In each digit of a robot hand, a flat link pulls or pushes a crank pin to bend the joint. The link is too thin to run on the pin by itself; this part goes between them.

Datum: the middle plane of the link.

- Link: 1 mm thick, with a 2.98 mm hole in an eye 5.2 mm across. The part must stay fixed in it.
- Pin: hardened steel, 2 mm, held at both ends in the cheeks of a slot. The slot is at least 6.3 mm wide, centred on the datum.
- The link must stay in the middle of the slot.
- Motion: about 60° to and fro on the pin, slow, greased at assembly only.
- Load: 680 N static, when 8 kg rest on a straight fingertip.
- Five per hand, 15,000 a year.

On the link's own 1 mm, 680 N would press the 2 mm pin with 340 MPa. A hub 6 mm long brings that down to 680 / (2 x 6) = 57 MPa, which phosphor bronze takes at rest. The same length keeps the link central: in a 6.3 mm slot it leaves 0.15 mm on each side.

The hub is turned and reamed from bar. Its bore is 2.03 mm, to run on the pin. The outside is 3 mm, a 0.02 mm press in the link's hole. One side is thicker, 4.2 mm, and this shoulder stops the link exactly at mid-length, so the press needs no depth gauge. The shoulder stays inside the 5.2 mm eye. A 0.2 mm chamfer on the thin end leads it into the hole.

CAD program (CadQuery, mm):

```python
"""Link hub. Keeps the push link in the middle of its slot, and spreads its pull along the crank pin"""

import cadquery as cq

RUN = 2.03
PIVOT_BUSH = (3, 6)
BUSH_SHOULDER = 4.2
LINK_T = 1


def bush(d, length, web=None):
    """web: the thickness that it stands in the middle of, pressed up to its shoulder."""
    sleeve_bearing = (
        cq.Workplane("XY")
        .cylinder(length, d / 2)
        .faces(">Z")
        .edges()
        .chamfer(0.2)
    )
    if web:
        shoulder = (
            cq.Workplane("XY", origin=(0, 0, -web / 2))
            .circle(BUSH_SHOULDER / 2)
            .extrude(-(length - web) / 2)
        )
        sleeve_bearing = sleeve_bearing.union(shoulder)
    return sleeve_bearing.faces(">Z").workplane(origin=(0, 0, 0)).hole(RUN)


result = bush(*PIVOT_BUSH, LINK_T)
```
